Design the graduated wall of a 250 mL measuring cylinder, from its base to its pouring mouth. The base is borosilicate 3.3 glass and ends in a round collar, 41 mm outside and 37 mm inside, 19 mm above the bench; it holds 2.3 mL below that plane, and one of its corners lies 145° from +x. Users need 2 mL steps from 20 mL or lower to 250 mL, within ±2 mL delivered at 20 °C. About 0.5 mL stays behind as film, and 0.9 mL stands in the meniscus above the level read. They face the scale, pour to their left and want 50 mL spare above the top line. The top must stay under 350 mm from the bench. Expect 20 N sideways at the mouth, ethanol, bleach and autoclaving at 121 °C. Yearly need: 20,000.

Evenly spaced lines need a constant bore, so this is drawn tube, cracked off square. It is borosilicate 3.3 like the collar, so that the two can be fused, and it matches the collar's 2 mm wall. The push gives 20 N × 298 mm / 2,279 mm³ = 2.6 MPa at the joint, against about 7 MPa allowed.

In a 37 mm bore 2 mL rises 1.86 mm. That puts the 10 mL line 25.8 mm above the bench and the 250 mL line at 249.0 mm. With the rim at 317 mm, about 70 mL fits above the top line.

The rim is flared to 44 mm and beaded 3 mm thick against chipping. A spout is drawn out over the base's corner, thinning to a 1.6 mm lip, with the scale 90° round from it.

The 121 lines are fired enamel, because a cut groove would start cracks. Thirteen are near-complete rings for levelling the eye. Without numerals no line could be read as a volume, so each ring has its figure, 10 to 250 mL in steps of 20, about 4 mm high and printed just above it, in the 16 mm between the right-hand ends of the medium lines and the rings' gap. Three digits take 9 mm of that. They are squared, with strokes as wide as the lines. Bore tolerance of ±0.5 mm would cost 6.8 mL, so each piece's scale is placed from dosed water.

The part in CadQuery (millimetres):

```python
"""Tube."""

import math
import cadquery as cq

HEIGHT = 317
TUBE_D, WALL = 41, 2
TUBE_R = TUBE_D / 2
BORE_R = TUBE_R - WALL
SEAL_Z = 19  # the tube's open end is butt-fused to the foot's collar, wall to wall
RIM_D, BEAD_R = 44, 1.5
FLARE, FLARE_R = 30, 4  # lean of the rim from upright, and its bend
NECK_Z = HEIGHT - 14  # the mouth is worked hot above this
SPOUT_AT = 145  # degrees from +x, over a corner of the foot
SPOUT_ARC = 72  # degrees of rim that are drawn out
SPOUT_REACH, SPOUT_DROOP = 4.5, 2.5
SPOUT_FLARE, SPOUT_BEND = 50, 10  # its trough runs out into the wall at the neck
LIP_R = 0.8  # the bead thins to this pouring edge as it is drawn out
FIRST_ML, FULL_ML, STEP_ML = 10, 250, 2
MARKS = range(FIRST_ML, FULL_ML + 1, STEP_ML)
RINGS = MARKS[::10]
SCALE_AT = SPOUT_AT + 90
LINE_W = 0.3
ENAMEL_T = 0.04
MENISCUS_ML, FILM_ML = 0.9, 0.5  # water above the level that is read, and left behind in pouring
LINES = {  # degrees from the middle of the scale, start and end: mL
    (-250, 82): RINGS,  # open to the right of the numerals
    (-37, 37): MARKS[5::10],  # medium lines
    (-26, 26): [ml for ml in MARKS if ml % 10],  # short lines
}
NUMERAL_AT, NUMERAL_UP = 40, 1  # degrees from the middle of the scale to the first digit, and its height above the ring
DIGIT_STEP = 3.2  # from one digit to the next
DIGITS = {  # those that the rings need, in strokes of LINE_W: left, right, bottom and top of each centreline
    "0": [(0, 2, 0, 0), (0, 2, 4, 4), (0, 0, 0, 4), (2, 2, 0, 4)],
    "1": [(1, 1, 0, 4)],
    "2": [(0, 2, 0, 0), (0, 2, 2, 2), (0, 2, 4, 4), (0, 0, 0, 2), (2, 2, 2, 4)],
    "3": [(0, 2, 0, 0), (0, 2, 2, 2), (0, 2, 4, 4), (2, 2, 0, 4)],
    "5": [(0, 2, 0, 0), (0, 2, 2, 2), (0, 2, 4, 4), (0, 0, 2, 4), (2, 2, 0, 2)],
    "7": [(0, 2, 4, 4), (2, 2, 0, 4)],
    "9": [(0, 2, 0, 0), (0, 2, 2, 2), (0, 2, 4, 4), (0, 0, 2, 4), (2, 2, 0, 4)],
}
DRAFT = 5
FLOOR_Z, COVE_R = 16.5, 2.5  # the vessel's floor, and its inside corner
KICK_R, KICK_H = 12, 1  # raised middle of the floor


def radial(angle):
    """The upright plane through the axis at this angle from +x."""
    a = math.radians(angle)
    return cq.Plane((0, 0, 0), (math.cos(a), math.sin(a), 0), (math.sin(a), -math.cos(a), 0))


def bend_ends(start, knee, end, radius):
    """Where a bend of this radius begins and ends on the way from start by the knee to end."""
    corner = cq.Vector(*knee)
    back = (cq.Vector(*start) - corner).normalized()
    onward = (cq.Vector(*end) - corner).normalized()
    reach = radius / math.tan(back.getAngle(onward) / 2)
    return [(corner + way * reach).toTuple()[:2] for way in (back, onward)]


def lip_points(spout=0):
    """Outer knee, the bead's start, tip and end, and inner knee, as (r, z). spout runs from 0 (plain rim) to 1."""
    lean = math.radians(FLARE + spout * (SPOUT_FLARE - FLARE))
    bead = BEAD_R + spout * (LIP_R - BEAD_R)
    r, z = RIM_D / 2 - bead + spout * SPOUT_REACH, HEIGHT - bead - spout * SPOUT_DROOP
    dr, dz = bead * math.cos(lean), bead * math.sin(lean)
    outer, tip, inner = (r + dr, z - dz), (r + dz, z + dr), (r - dr, z + dz)
    knees = [(wall, end[1] - (end[0] - wall) / math.tan(lean)) for wall, end in ((TUBE_R, outer), (BORE_R, inner))]
    return knees[0], outer, tip, inner, knees[1]


def lip_section(angle, spout=0):
    outer_knee, outer, tip, inner, inner_knee = lip_points(spout)
    bend = FLARE_R + spout * (SPOUT_BEND - FLARE_R)
    outer_bend = bend_ends((TUBE_R, NECK_Z), outer_knee, outer, bend)
    inner_bend = bend_ends(inner, inner_knee, (BORE_R, NECK_Z), bend)
    return (
        cq.Workplane(radial(angle))
        .moveTo(BORE_R, NECK_Z)
        .lineTo(TUBE_R, NECK_Z)
        .lineTo(*outer_bend[0])
        .tangentArcPoint(outer_bend[1], relative=False)
        .lineTo(*outer)
        .threePointArc(tip, inner)
        .lineTo(*inner_bend[0])
        .tangentArcPoint(inner_bend[1], relative=False)
        .close()
    )


def collar_root(z):
    """How much the draft thickens each side of the collar at this height."""
    return (SEAL_Z - z) * math.tan(math.radians(DRAFT))


def well():
    """What the liquid fills within the foot's collar."""
    corner = (BORE_R - collar_root(FLOOR_Z), FLOOR_Z)
    cove = bend_ends((KICK_R, FLOOR_Z), corner, (BORE_R, SEAL_Z), COVE_R)
    return (
        cq.Workplane("XZ")
        .moveTo(0, FLOOR_Z + KICK_H)
        .radiusArc((KICK_R, FLOOR_Z), (KICK_R**2 + KICK_H**2) / (2 * KICK_H))
        .lineTo(*cove[0])
        .tangentArcPoint(cove[1], relative=False)
        .lineTo(BORE_R, SEAL_Z)
        .lineTo(0, SEAL_Z)
        .close()
        .revolve(360, (0, 0, 0), (0, 1, 0))
    )


def levels(volumes):
    """Heights from which a tube of nominal bore delivers these mL. Each blank's own are found with dosed water."""
    below_seal = well().val().Volume()
    return [SEAL_Z + (1000 * (ml + FILM_ML - MENISCUS_ML) - below_seal) / (math.pi * BORE_R**2) for ml in volumes]


def band(inner, outer, bottom, top, arc):
    """Part of a ring; arc is its start and end, in degrees from the middle of the scale."""
    return (
        cq.Workplane(radial(SCALE_AT + arc[0]))
        .moveTo(inner, bottom)
        .rect(outer - inner, top - bottom, centered=False)
        .revolve(arc[1] - arc[0], (0, 0, 0), (0, 1, 0))
    )


# Beaded rim, drawn out into the spout
start, end = SPOUT_AT - SPOUT_ARC / 2, SPOUT_AT + SPOUT_ARC / 2
sections = [lip_section(start + SPOUT_ARC * k / 8, math.sin(math.pi * k / 8) ** 2).val() for k in range(9)]
path = cq.Edge.makeCircle(TUBE_R, cq.Vector(0, 0, NECK_Z), cq.Vector(0, 0, 1), start, end)
spout = cq.Solid.sweep_multi(sections, path)
tube = lip_section(end).revolve(360 - SPOUT_ARC, (0, 0, 0), (0, 1, 0)).union(spout)

# Wall, one face from each end of a line to the next
ends = sorted(angle for arc in LINES for angle in arc)
for arc in zip(ends, [*ends[1:], ends[0] + 360]):
    tube = tube.union(band(BORE_R, TUBE_R, SEAL_Z, NECK_Z, arc), clean=False)

# Graduation
for arc, volumes in LINES.items():
    line = band(TUBE_R, TUBE_R + ENAMEL_T, -LINE_W / 2, LINE_W / 2, arc).val()
    lines = (
        cq.Workplane("XY")
        .pushPoints([(0, 0, z) for z in levels(volumes)])
        .eachpoint(lambda loc: line.moved(loc))
    )
    tube = tube.union(lines, clean=False)

# Numerals, each just above its ring
numerals = cq.Workplane("XY")
for ml, z in zip(RINGS, levels(RINGS)):
    for place, digit in enumerate(str(ml)):
        for left, right, bottom, top in DIGITS[digit]:
            sides = (left - LINE_W / 2, right + LINE_W / 2)
            arc = [NUMERAL_AT + math.degrees((place * DIGIT_STEP + side) / TUBE_R) for side in sides]
            low, high = z + NUMERAL_UP + bottom - LINE_W / 2, z + NUMERAL_UP + top + LINE_W / 2
            numerals.add(band(TUBE_R, TUBE_R + ENAMEL_T, low, high, arc))
tube = tube.union(numerals, clean=False)

result = tube
```
